The head of a jig grinder climbs a vertical dovetail groove in its column, and something must end that climb at the top and keep dirt out of the groove. Seen from above, and measured back from the front face of the ways, the groove is 100 mm wide at its mouth and 130 mm at its floor, 26 mm deep; a 32 mm wide chain channel goes on to 52 mm, and the column's wall rises at 82 mm. The head's tongue comes up in the first 25 mm, pushed by hand with up to 320 N. It must come off again, because the head's gib goes in from above. Yearly need: 120.

A flat plate does both jobs. It is 144 x 71 mm, so it covers the groove's 130 mm and the end of the chain channel, and it stops 10 mm short of the column's wall. Its front edge lies 1 mm behind the face of the ways.

Two M8 screws hold it, 90 mm apart and 54 mm behind that face, clear of groove and channel. The tongue pushes about 41 mm in front of them, which bends the plate with 320 x 41 = 13,100 N mm. Across both holes 126 mm of width remain; at 6.35 mm thickness the stress is 13,100 / 847 = 15 N/mm². Plain S235 steel is ample.

It is laser-cut with its holes and rounded corners, then painted. Two screws out, and the way is open for the gib.

The part in build123d (millimetres):

```python
"""Way cap. y points back and z up: the front face of the ways lies at y = 236, their top at z = 1815, and the middle of the groove at x = 0."""

from typing import NamedTuple
from build123d import *

X, Y, Z = Vector(1, 0, 0), Vector(0, 1, 0), Vector(0, 0, 1)
ADD = Mode.ADD
CUT = Mode.SUBTRACT
WAY_Y = 236
WAY_Z = (1213, 1815)
HERE = Location()


def grid(xs, ys, zs):
    return [Vector(x, y, z) for x in xs for y in ys for z in zs]


def both(a):
    return (-a, a)


def along(at, way):
    """A place whose z points that way."""
    return Location(Plane(origin=at, z_dir=way))


class Screws(NamedTuple):
    """A set of like screws: where their heads bear (z out of the work), what they clamp, and how deep the heads are sunk."""
    standard: str
    d: float
    length: float
    seats: list
    grip: float
    sunk: float = 0


def seats(points, out):
    return [along(p, out) for p in points]


CAP = "ISO4762"
PAN = "ISO7045"
HEADS = {CAP: {3: 5.5, 4: 7, 5: 8.5, 6: 10, 8: 13, 10: 16, 12: 18, 16: 24}, PAN: {2: 4, 3: 5.6, 4: 8, 5: 9.5}}
CLEARANCE = {2: 2.4, 3: 3.4, 4: 4.5, 5: 5.5, 6: 6.6, 8: 9, 10: 11, 12: 13.5, 16: 17.5}
WAY_CAP_SCREWS = Screws(CAP, 8, 20, seats(grid(both(45), [290], [WAY_Z[1] + 6.35]), Z), 6.35)


def outline(points):
    """A sketch through corners (u, v) or (u, v, radius); a negative radius is a chamfer."""
    with BuildSketch() as sketch:
        Polygon(*[p[:2] for p in points], align=None)
        for u, v, r in (p for p in points if len(p) > 2 and p[2]):
            (fillet if r > 0 else chamfer)(sketch.vertices().sort_by_distance((u, v, 0))[0], abs(r))
    return sketch.sketch


def oblong(us, vs, r=0):
    return [(us[0], vs[0], r), (us[1], vs[0], r), (us[1], vs[1], r), (us[0], vs[1], r)]


def across(axis, at):
    return Pos(axis * at) * Location(Plane.YZ if axis is X else Plane.XZ if axis is Y else Plane.XY)


def prism(points, axis, span, mode=ADD):
    """An outline extruded along X (corners y, z), Y (x, z) or Z (x, y)."""
    return extrude(across(axis, min(span)) * outline(points), abs(span[1] - span[0]), dir=axis, mode=mode)


def block(xs, ys, zs, mode=ADD, r=0):
    return prism(oblong(xs, ys, r), Z, zs, mode)


def counterbore_d(screws):
    return HEADS[screws.standard][screws.d] + 1


def clearance(screws, *places):
    """Through holes and counterbores of a set of screws."""
    planes = [Plane(place * seat) for place in places or [HERE] for seat in screws.seats]
    add([Solid.make_cylinder(CLEARANCE[screws.d] / 2, screws.grip + 1, p.offset(-screws.grip - 0.5)) for p in planes], mode=CUT)
    if screws.sunk:
        add([Solid.make_cylinder(counterbore_d(screws) / 2, screws.sunk, p) for p in planes], mode=CUT)


with BuildPart() as part:  # closes the dovetail and stops the head
    block(both(72), (WAY_Y + 1, 308), (WAY_Z[1], WAY_Z[1] + WAY_CAP_SCREWS.grip), r=6)
    clearance(WAY_CAP_SCREWS)

result = part.part
```
